- A robot's deck rises 60 mm out of its shell, and 1 mm more at the hard stop. This part rides on the lift carriage and keeps fingers from reaching under the deck into the robot.
- Datum: the carriage's top face and the lift's centre, carriage lowered.
- Deck: underside at z 54. It turns above the part and must not touch it.
- Shell: top face at z 48, with an opening of 481 × 464 mm, corners R104. It stays put while the carriage rises.
- Carriage: reaches x ±233 and y ±224. M5 threads may be placed in its top.
- Battery: a wall at x −240, up to z 37.5.
- No opening over 5 mm with the deck raised.
- People may lean a hand on it.
- 500 a year.

Seen from above there is little choice. The carriage ends at x −233 and the battery starts at −240, so the wall runs between them: 473 mm long outside, 1.5 mm thick, 2 mm from the carriage and 3.5 from the battery. With a width of 456 mm and R100 corners it keeps an even 4 mm inside the shell's opening.

The height comes from the raised position. The upper edge at z 50 leaves 4 mm under the turning deck. The lower edge at −11.5 ends 0.5 mm above the shell's face at full lift, and 1.5 mm at the hard stop.

One strip of DC01 makes the whole wall. It is laser cut, its corners are rolled, and its ends meet at the front with a 1 mm seam. That needs no press tool. The wall has no tabs bent inward to lie on the carriage: below each, a notch 24 mm wide would leave about 8 mm between carriage and shell when the deck is raised. That misses the 5 mm limit by about 3 mm, and a fingertip could be caught as the deck sinks. The whole wall leaves 4 mm to the shell all round. Powder coating thins out on sharp edges, so the cut edges must first be brushed round in the flat, by about 0.3 mm; the program leaves them sharp.

Alone, the wall is too soft for a leaning hand. Its section, 61.5 × 1.5 mm, has a second moment of only 17 mm⁴, and the rear has no screw: 100 N in the middle would bend it in by about 10 mm. The carriage would stop it there after 2 mm, but by then the gap to the shell would be 6 mm.

So a flat ring of 3 mm DC01, 7 mm wide, is welded inside the wall in short stitches, one of them at each side of the seam. With about 410 mm⁴ the same 100 N moves the wall some 0.4 mm, and the gap to the shell stays under 5 mm. Four ears on the ring, 20 mm wide, hold the guard to the carriage, two of them 48 mm either side of the seam. Each stands on a spacer sleeve 10 mm high, which lifts the ring clear of the lift guides' flanges and screw heads on the carriage. Its M5 × 25 screw reaches 12 mm into the carriage.

The part in CadQuery (millimetres):

```python
"""Lift guard. Rides on the carriage, and closes the gap under the raised deck.

Here z is measured from the floor: the carriage's top, z 0 in the brief, lies at 214. The front is at +x.
"""

import cadquery as cq

GUARD_SIZE = (473, 456)
GUARD_R = 100
GUARD_T = 1.5
GUARD_Z = (202.5, 264)
GUARD_SEAM = 1
GUARD_EAR_W, GUARD_EAR_L, GUARD_SCREW_IN, GUARD_EAR_X, GUARD_EAR_Y = 20, 21, 14, -100, 48
CARRIAGE_TOP = 214
GUARD_RING_W, GUARD_RING_T, GUARD_RING_Z = 7, 3, CARRIAGE_TOP + 10  # the ring's ears stand on 10 mm spacer sleeves
CLEAR = {3: 3.4, 4: 4.5, 5: 5.5, 6: 6.6, 8: 9, 10: 11, 12: 13.5}

t, (length, width) = GUARD_T, GUARD_SIZE


def rounded(inset, z, height):
    """A block with the guard's outline, moved inward by inset."""
    return (
        cq.Workplane("XY", origin=(0, 0, z))
        .rect(length - 2 * inset, width - 2 * inset)
        .extrude(height)
        .edges("|Z")
        .fillet(GUARD_R - inset)
    )


def ear_spots(inward):
    """The points on the four ears' centre lines that lie inward of the guard's outer face."""
    x, y = length / 2 - inward, width / 2 - inward
    return [(x, GUARD_EAR_Y), (x, -GUARD_EAR_Y), (GUARD_EAR_X, y), (GUARD_EAR_X, -y)]


GUARD_SCREWS = ear_spots(GUARD_SCREW_IN)

height = GUARD_Z[1] - GUARD_Z[0]
seam = (
    cq.Workplane("XY", origin=(length / 2, 0, GUARD_Z[0]))
    .rect(4 * t, GUARD_SEAM)
    .extrude(height)
)
band = rounded(0, GUARD_Z[0], height).cut(rounded(t, GUARD_Z[0], height)).cut(seam)

# the ring, welded inside the wall, with its ears
ear_length = GUARD_EAR_L - 2 * t
ear_centres = ear_spots(GUARD_EAR_L - ear_length / 2)
ring_plane = cq.Workplane("XY", origin=(0, 0, GUARD_RING_Z))
front_ears = ring_plane.pushPoints(ear_centres[:2]).rect(ear_length, GUARD_EAR_W).extrude(GUARD_RING_T)
side_ears = ring_plane.pushPoints(ear_centres[2:]).rect(GUARD_EAR_W, ear_length).extrude(GUARD_RING_T)
screw_holes = ring_plane.pushPoints(GUARD_SCREWS).circle(CLEAR[5] / 2).extrude(GUARD_RING_T)
ring = (
    rounded(t, GUARD_RING_Z, GUARD_RING_T)
    .cut(rounded(t + GUARD_RING_W, GUARD_RING_Z, GUARD_RING_T))
    .union(front_ears)
    .union(side_ears)
    .cut(screw_holes)
)

result = band.union(ring)
```
